The insulated busbars in a right-angled elbow stand on edge, and their edges come close to the earthed covers above and below. A loose burr or chip there could cut through the bars' film. Each side needs a second barrier.
- Bars: the stack is 28 mm wide, centred on the centre lines, and turns a square corner. Live bars and their film span from 10.5 mm inside the centre line to 13.5 mm outside it.
- Side walls: 14 mm either side of centre, ending 261 mm from the crossing of the centre lines.
- Cover: 0.5 mm above the bars' film. It must seat on the side walls and never on this part.
- It must stay put while the cover is lowered, also on the underside.
- About 105 °C in service.
- 4,000 a year.

Only 0.5 mm is free, and the cover must not press on the barrier. Polyester film of 0.25 mm takes half of it and leaves 0.25 mm for uneven bars.

I make it 27 mm wide. That reaches 13.5 mm either side of centre, which covers all the live bars and leaves 0.5 mm to each side wall, so an edge can't ride up under the cover's seat.

Two straight strips would leave a joint at the corner, just where film on the bent bars may pucker. The part is therefore one L-shaped piece with a square corner, and both legs end with the side walls at 261 mm. The outline is flat and has no holes, so a simple rule die cuts it, and L-shapes nest one inside the next on the sheet.

The film is self-adhesive. It holds to the bars while the cover goes on, above or below.

The part in build123d (millimetres):

```python
"""Edge liner."""

from build123d import *

EDGE_LINER_T, EDGE_LINER_W = 0.25, 27  # over and under the stack
LEG = 263
BED_T = 2  # the side walls end so far short of the cover's end, and sealant fills the gap
CHANNEL_END = LEG - BED_T


def elbow(y, width):
    """The corners of a strip that runs through the housing at y, from one end of the side walls to the other."""
    inner, outer = y - width / 2, y + width / 2
    return [(-CHANNEL_END, inner), (inner, inner), (inner, -CHANNEL_END), (outer, -CHANNEL_END), (outer, outer), (-CHANNEL_END, outer)]


with BuildPart() as part:
    with BuildSketch():
        Polygon(*elbow(0, EDGE_LINER_W), align=None)
    extrude(amount=EDGE_LINER_T)

result = part.part
```
